The cleaning rollers of our pool robot are sponge sleeves, and each needs a rigid core to carry and turn it.

Measure x along the axle from the robot's centre, in mm.
- Axle: fixed, 8 across, steel.
- Centre blade: its face is at x = 1.3.
- Sleeve: soft sponge, bore 52, x = 8 to 135, pushed on from the inner end. It must not slip.
- Drive wheel: a spigot 43.5 across reaches in to x = 136.2. Five dogs on it, 6 wide, lie between radii 20.7 and 24.3 and reach in to x = 139.2. The spigot carries the core's outer end.
- Gears turn beyond x = 149.7.

Peak torque is 5.1 N m. A hard landing puts 200 N on one roller. It runs flooded in chlorinated water and must drain. Four per robot, so 80,000 a year.

The core is a tube closed at its inner end, moulded in PP over one long core pulled from the outer end. PP is light, stands chlorine and runs on a wet steel axle. The wall is 2.2 mm, and the outside grows from 45.6 to 48.4 mm as draft.

Ten ribs hold the sponge. They stand about 1 mm proud of its bore at the inner end and 2.2 mm at the outer, so the sleeve starts easily and then bites.

The inner end has a hub 18 mm long, whose bore widens outward from 8.3 to 8.6 mm as draft. The outer end has a 44 mm mouth for the spigot and a 71 mm flange, ending at x = 148.2, clear of the gears. Five notches, 6.4 mm wide and 9 mm deep, take the dogs. At 5.1 N m each dog pushes with 5.1 / 0.023 / 5 = 44 N, about 2 MPa on the wall.

Ten 5 mm holes in the end wall, centred on radius 17.5, drain most of it, but not all. They reach out to radius 20, and the bore's radius is 20.6 mm there and 22 mm at the mouth. With the axle level, about 1.5 to 3.3 ml stays in each core, depending on where the roller stops, apart from what seeps out past the spigot. Five 7 mm holes centred on radius 14 have nearly the same area, but reach out only to radius 17.5 and would leave about 8 to 18 ml.

CAD program (build123d, mm):

```python
"""Roller core, drawn along z, which is x along the axle from the robot's centre."""

import math
from build123d import *

WALL = 2.5
AXLE_D = 8
SPONGE_X = (8, 135)
CORE_D, CORE_RIB_D, CORE_RIBS, FLANGE_D, CORE_END = 48.4, 56.6, 10, 71, 148.2
DOG_L = 9
WET_PLAY = 0.3
X, Y, Z = Vector(1, 0, 0), Vector(0, 1, 0), Vector(0, 0, 1)


def span(x0, x1, y0, y1):
    return [(x0, y0), (x1, y0), (x1, y1), (x0, y1)]


def inset(points, by):
    """A closed outline moved inward, by one distance or by one for each point."""
    points = [Vector(*p[:2]) for p in points]
    way = math.copysign(1, sum(a.cross(b).Z for a, b in zip(points, points[1:] + points[:1])))
    moved = []
    for k, p in enumerate(points):
        a, b = (p - points[k - 1]).normalized(), (points[(k + 1) % len(points)] - p).normalized()
        moved.append(p + Z.cross(a + b) * (way * (by[k] if isinstance(by, list) else by) / (1 + a.dot(b))))
    return [(p.X, p.Y) for p in moved]


def outline(axis, at, points, radius=0):
    """A closed wire square to an axis. Its points are (y, z), (x, z) or (x, y)."""
    spots = [Vector({"x": (at, u, v), "y": (u, at, v), "z": (u, v, at)}[axis]) for u, v in points]
    if not radius:
        return Wire.make_polygon(spots)
    corners = []
    for k, p in enumerate(spots):
        a, b = spots[k - 1] - p, spots[(k + 1) % len(spots)] - p
        half = math.radians(a.get_angle(b)) / 2
        leg = min(radius / math.tan(half), 0.48 * a.length, 0.48 * b.length)
        a, b = a.normalized(), b.normalized()
        corners.append((p + a * leg, p + (a + b).normalized() * (leg * (1 - math.sin(half)) / math.cos(half)), p + b * leg))
    return Wire([e for k, c in enumerate(corners) for e in (Edge.make_line(corners[k - 1][2], c[0]), Edge.make_three_point_arc(*c))])


def block(axis, start, end, points, draft=0.0, radius=0):
    """An outline drawn along an axis from start to end; draft narrows it toward the end."""
    first = outline(axis, start, points, radius)
    if not draft:
        return Solid.extrude(Face(first), {"x": X, "y": Y, "z": Z}[axis] * (end - start))
    by = abs(end - start) * math.tan(math.radians(draft))
    last = outline(axis, end, inset(points, by), radius and max(radius - by, 0.3))
    walls = [Face(Wire.make_polygon([a @ 0, a @ 1, b @ 1, b @ 0])) if a.geom_type == GeomType.LINE else Face.make_surface_from_curves(a, b) for a, b in zip(first.edges(), last.edges())]
    return Solid(Shell([Face(first), *walls, Face(last)]))


def peg(axis, start, end, at, d, draft=0.0):
    """A round boss or core pin along an axis, d across at its end and wider at its start by the draft."""
    u, v = at
    plane = Plane({"x": (start, u, v), "y": (u, start, v), "z": (u, v, start)}[axis], z_dir={"x": X, "y": Y, "z": Z}[axis] * (end - start))
    length = abs(end - start)
    return Solid.make_cone(d / 2 + length * math.tan(math.radians(draft)), d / 2, length, plane) if draft else Solid.make_cylinder(d / 2, length, plane)


def turned(profile):
    """A profile of (radius, z) revolved about z."""
    return Solid.revolve(Face(outline("y", 0, profile)), 360, Axis.Z)


def around(count, solid, start=0):
    return [solid.rotate(Axis.Z, start + 360 * k / count) for k in range(count)]


r, rib, bore, start = CORE_D / 2, CORE_RIB_D / 2, (AXLE_D + WET_PLAY) / 2, SPONGE_X[0]
with BuildPart() as core:
    add(turned([(bore, 1.6), (7, 1.6), (7.2, start), (r - 1.4, start), (r, CORE_END - 3), (FLANGE_D / 2, CORE_END - 3), (FLANGE_D / 2, CORE_END), (r - 2.2, CORE_END),
                (r - 3.6, start + WALL), (7.2, start + WALL), (7, start + 12), (bore + 0.17, start + 12)]))
    fin = block("z", CORE_END - 2, start + 1, span(r - 3, rib, -1.9, 1.9), 0.52) - peg("z", CORE_END, 0, (0, 0), 2 * r - 5.4, 0.56)
    add(around(CORE_RIBS, fin))
    # notches for the wheel's dogs, and drain holes
    add(around(5, block("z", CORE_END + 1, CORE_END - DOG_L, span(r - 4, r + 1.5, -3.2, 3.2), 1), 18), mode=Mode.SUBTRACT)
    add(around(10, peg("z", 0, start + 4, (17.5, 0), 5)), mode=Mode.SUBTRACT)

result = core.part
```
